An arm's lifting range is limited by a threaded rod that slides through a pivoting block. A nut on each side of the block lands on a soft buffer.

- Rod: M16, coarse thread; the stop's position is set on site and then secured with an 8 mm thin nut.
- Buffer: polyurethane, 40 mm across, 17 bore, 16 high.
- Load: up to 19 kN if the lift cylinder loses its air and the arm rests on the stop.
- A flat steel cheek lies 23 mm from the rod's axis, and the nut must turn past it.
- On the tighter side there are 24 mm along the rod for this nut and its thin nut together.
- Adjustable with an ordinary spanner; indoors, no paint on the thread.
- Two per machine, 80 a year.

A standard M16 nut, 24 mm across flats, would press on only about 270 mm² of the buffer: 70 MPa, which would cut into it. The nut has to be wide.

The cheek allows a radius of 23 mm. Hexagon bar of 36 mm across flats has corners at 20.8, so it turns with 2 mm to spare. It covers about 895 mm² of the buffer, and 19 kN then gives 21 MPa. That is still a hard squeeze, acceptable for a stop that takes full load only when the air is gone.

Hexagon bar in S355 needs only sawing and tapping, and the spanner flats come with it. At 14 mm high, the nut and its 8 mm thin nut take 22 of the 24 mm available. Tumbling removes the saw's burrs before zinc plating.

CAD program (FreeCAD, mm):

```python
"""Stop nut."""

import math

import FreeCAD as App
import Part
from FreeCAD import Vector

STOP_NUT = (36, 14)


def hexagon(flats, z0, z1):
    r = flats / 2 / math.cos(math.radians(30))
    points = [
        Vector(r * math.cos(math.radians(60 * i)), r * math.sin(math.radians(60 * i)), z0)
        for i in range(6)
    ]
    face = Part.Face(Part.makePolygon(points + [points[0]]))
    return face.extrude(Vector(0, 0, z1 - z0))


part = hexagon(STOP_NUT[0], 0, STOP_NUT[1])
hole = Part.makeCylinder(16 / 2, STOP_NUT[1])

result = part.cut(hole)
Part.show(result)
```
